First reduction in a small gearbox that lifts window blinds. 100,000 wheels a year.

Requirements, with heights from the thrust face on the gearbox floor (mm):
- Driven by a steel worm: single start, right-handed, module 0.5, 7.5 pitch diameter, 20° pressure angle. Its axis crosses at height 2.7, 11.75 from the wheel's axis.
- Reduction 32:1.
- Turns on a fixed hardened pin of 2.5.
- Carries along a steel pinion on the same pin: 12 teeth, module 0.7, profile shift +0.3, 8.7 long. The pinion's teeth must stay free from height 7.4 to 10.4. The gearbox lid's thrust face is at 10.6.
- Torque up to 0.26 N m, about 400 rpm unloaded, packed in grease.
- Up to 18 across.

Bronze runs well against a steel worm, and pressing it from powder gives the drive to the pinion for nothing. The blank comes out of the press with a socket in the shape of the pinion's own 12 teeth, so no key, pin or press fit is needed. The socket is made to module 0.715 against the pinion's 0.7, which makes it a sliding fit.

A floor of 1.5 under the socket carries the pinion. With 5 of total width, 3.5 of tooth length transmits the torque. About 2.2 of rim remains between the socket and the roots of the outer teeth.

The 32 outer teeth lean by the worm's lead angle of 3.8°, which a straight press stroke can't form. They are hobbed after sintering.

At 0.26 N m the tooth force is 260 / 8 = 33 N. The bore is 2.6, running directly on the pin.

The part in build123d (millimetres):

```python
"""Worm wheel. The first pinion stands in its toothed socket; the helical teeth are cut after sintering, and bed in to the worm.

Z = 0 is the wheel's lower face, drawn 0.2 above the thrust face on the gearbox floor, so the worm's axis crosses at Z = 2.5.
"""

from math import acos, atan, cos, degrees, pi, radians, sin, tan
from build123d import *

PRESSURE_ANGLE = 20
WORM_MODULE, WORM_D, WORM_WHEEL_TEETH = 0.5, 7.5, 32
LEAD_ANGLE = degrees(atan(WORM_MODULE / WORM_D))  # 3.8 degrees, under the friction angle of 4.9: it holds the blind without power
PINION_TEETH = 12
SHIFT = 0.3
BACKLASH = 0.08
WORM_WHEEL_W = 5
THRUST_T, SOCKET_MODULE = 1.5, 0.715  # the worm wheel's floor under the pinion, and its socket, a sliding fit on the pinion's teeth
GEAR_BORE = 2.6
LOW = (Align.CENTER, Align.CENTER, Align.MIN)


def level(z):
    return Plane.XY.offset(z)


def gear_outline(module, teeth, shift=0, backlash=BACKLASH):
    """Involute teeth, the first of them on +X."""
    angle, pitch_r = radians(PRESSURE_ANGLE), module * teeth / 2
    base_r, tip_r, root_r = pitch_r * cos(angle), pitch_r + module * (1 + shift), pitch_r - module * (1.25 - shift)
    involute = lambda a: tan(a) - a
    thickness = module * (pi / 2 + 2 * shift * tan(angle)) - backlash
    half = lambda r: thickness / (2 * pitch_r) + involute(angle) - involute(acos(base_r / max(r, base_r)))
    polar = lambda r, a: (r * cos(a), r * sin(a))
    start = max(base_r, root_r)
    radii = [start + (tip_r - start) * (k / 4) ** 1.5 for k in range(5)]
    step, foot, crest = 2 * pi / teeth, half(start), half(tip_r)
    with BuildLine() as tooth:
        for side in (-1, 1):
            Spline([polar(r, side * half(r)) for r in radii])
            if root_r < start:
                Line(polar(root_r, side * foot), polar(start, side * foot))
        ThreePointArc(polar(tip_r, -crest), polar(tip_r, 0), polar(tip_r, crest))
        ThreePointArc(polar(root_r, foot), polar(root_r, step / 2), polar(root_r, step - foot))
    with BuildSketch() as sketch:
        make_face([edge.rotate(Axis.Z, 360 * k / teeth) for k in range(teeth) for edge in tooth.edges()])
    return sketch.sketch


cut = True

twist = degrees(WORM_WHEEL_W * tan(radians(LEAD_ANGLE)) / (WORM_MODULE * WORM_WHEEL_TEETH / 2))
with BuildPart() as wheel:
    if cut:
        face = gear_outline(WORM_MODULE, WORM_WHEEL_TEETH).face().rotate(Axis.Z, -twist / 2)
        add(Solid.extrude_linear_with_rotation(face, (0, 0, 0), (0, 0, WORM_WHEEL_W), twist))
    else:
        Cylinder(WORM_MODULE * (WORM_WHEEL_TEETH / 2 + 1), WORM_WHEEL_W, align=LOW)
    extrude(level(THRUST_T) * gear_outline(SOCKET_MODULE, PINION_TEETH, SHIFT, backlash=0), amount=WORM_WHEEL_W, mode=Mode.SUBTRACT)
    Hole(GEAR_BORE / 2)

result = wheel.part
```
